- The still half of a small gripper; it also carries the servo that moves the other half.
- Datum: where the roll axis meets the face of the horn above; y up along the fingers, x across them. The fingers lean 6° from the roll axis, and x and y lean with them.
- Horn: 25 mm round, 8 mm centring rim, four M2 bolts on a 16 mm circle at 45° to the hand. The roll axis lies 17 mm behind this part's front face.
- Micro servo, flat on the rear face: x = −17 to 5.7, y = −41 to −18, held by a 3.6 mm cable tie round both at y = −23.
- Rubber pad, glued to the rear face: x = 13 to 23, y = −89 to −63. It may overhang the finger by 1 mm at the front and 2 mm at the tip.
- Grip: up to 2.8 N at the pad's lower end.
- One a year, used indoors.

The horn's face is square to the face that carries servo and pad, so the part needs a flange and a blade at right angles. For a single piece I rout 3 mm ABS sheet flat with a 3 mm bit, drill the bolt holes, and bend it hot over a form, with an inner radius of 3 mm. A laser would melt the edges and drive hydrogen cyanide out of the ABS. The flange is 24 mm wide and reaches 12 mm past the roll axis, with an 8.2 mm hole over the horn's rim.

The blade backs the servo's case. At the tie it narrows to a waist from x = −17 to 6, nearly the case's own extent, so the strap draws tight round both.

The finger is 10 mm wide. Gripping bends it most at its root, 34 mm above the pad's lower end: 2.8 × 34 / 15 = 6.3 MPa, low for ABS. The servo is strapped to the same blade, so the grip force closes within it and never reaches the bend.

The model, in build123d:

```python
"""Fixed jaw.

The origin lies in the front face, 17 mm ahead of the brief's datum, and y runs up along the roll axis.
JAW_OUTLINE is in the brief's leaning x and y, and is turned 6 degrees into place.
"""

import math
from build123d import *

M2_HOLE = 2.2
FIT = 0.2  # of the horn's rim in its hole
HORN_CIRCLE = 16
HORN_PILOT = 8
CENTRE_HOLE = HORN_PILOT + FIT
JAW_T, JAW_BEND_R, JAW_R = 3, 3, 1.5
JAW_SKEW = 6
JAW_OFFSET = 17  # from the roll axis to the fixed jaw's face
FLANGE_W, FLANGE_REACH = 24, 12
JAW_BACK, JAW_WAIST = -17, 6
FINGER_BACK, FINGER_FRONT, FINGER_TIP = 12, 22, -87
JAW_OUTLINE = [(JAW_BACK, -9), (JAW_BACK, -42), (1, -42), (5, -49), (FINGER_BACK, -55), (FINGER_BACK, FINGER_TIP),
               (FINGER_FRONT, FINGER_TIP), (FINGER_FRONT, -46), (12, -28), (JAW_WAIST, -26), (JAW_WAIST, -15)]


def turned(point, angle):
    c, s = math.cos(math.radians(angle)), math.sin(math.radians(angle))
    return point[0] * c - point[1] * s, point[0] * s + point[1] * c


HORN_HOLES = [turned((HORN_CIRCLE / 2, 0), a) for a in (0, 90, 180, 270)]


def horn_holes():
    with BuildSketch() as holes:
        Circle(CENTRE_HOLE / 2)
        with Locations(*[turned(p, 45) for p in HORN_HOLES]):
            Circle(M2_HOLE / 2)
    return holes.sketch


def fixed_jaw_blade():
    """The fixed jaw below its bend."""
    root = -JAW_BEND_R - JAW_T
    with BuildSketch() as blade:
        Polygon((-FLANGE_W / 2, root), *[turned(p, JAW_SKEW) for p in JAW_OUTLINE], (FLANGE_W / 2, root), align=None)
        fillet(blade.vertices().filter_by_position(Axis.Y, 2 * FINGER_TIP, root - 1), JAW_R)
    return blade.sketch


def fixed_jaw_flange():
    """The fixed jaw beyond its bend, about the roll axis."""
    with BuildSketch() as flange:
        with Locations((0, FLANGE_REACH)):
            Rectangle(FLANGE_W, FLANGE_REACH + JAW_OFFSET - JAW_BEND_R - JAW_T, align=(Align.CENTER, Align.MAX))
        fillet(flange.vertices().group_by(Axis.Y)[-1], JAW_R)
        add(horn_holes(), mode=Mode.SUBTRACT)
    return flange.sketch


def bend_section():
    with BuildSketch() as section:
        Circle(JAW_BEND_R + JAW_T)
        Circle(JAW_BEND_R, mode=Mode.SUBTRACT)
        Rectangle(JAW_BEND_R + JAW_T, JAW_BEND_R + JAW_T, align=Align.MIN, mode=Mode.INTERSECT)
    return section.sketch


outer = JAW_BEND_R + JAW_T
with BuildPart() as jaw:
    extrude(fixed_jaw_blade(), amount=JAW_T, dir=(0, 0, -1))
    with BuildSketch(Plane((0, -outer, -outer), (0, 1, 0), (1, 0, 0))):
        add(bend_section())
    extrude(amount=FLANGE_W / 2, both=True)
    with BuildSketch(Plane((0, 0, -JAW_OFFSET), (1, 0, 0), (0, 1, 0))):
        add(fixed_jaw_flange())
    extrude(amount=-JAW_T)

result = jaw.part
```
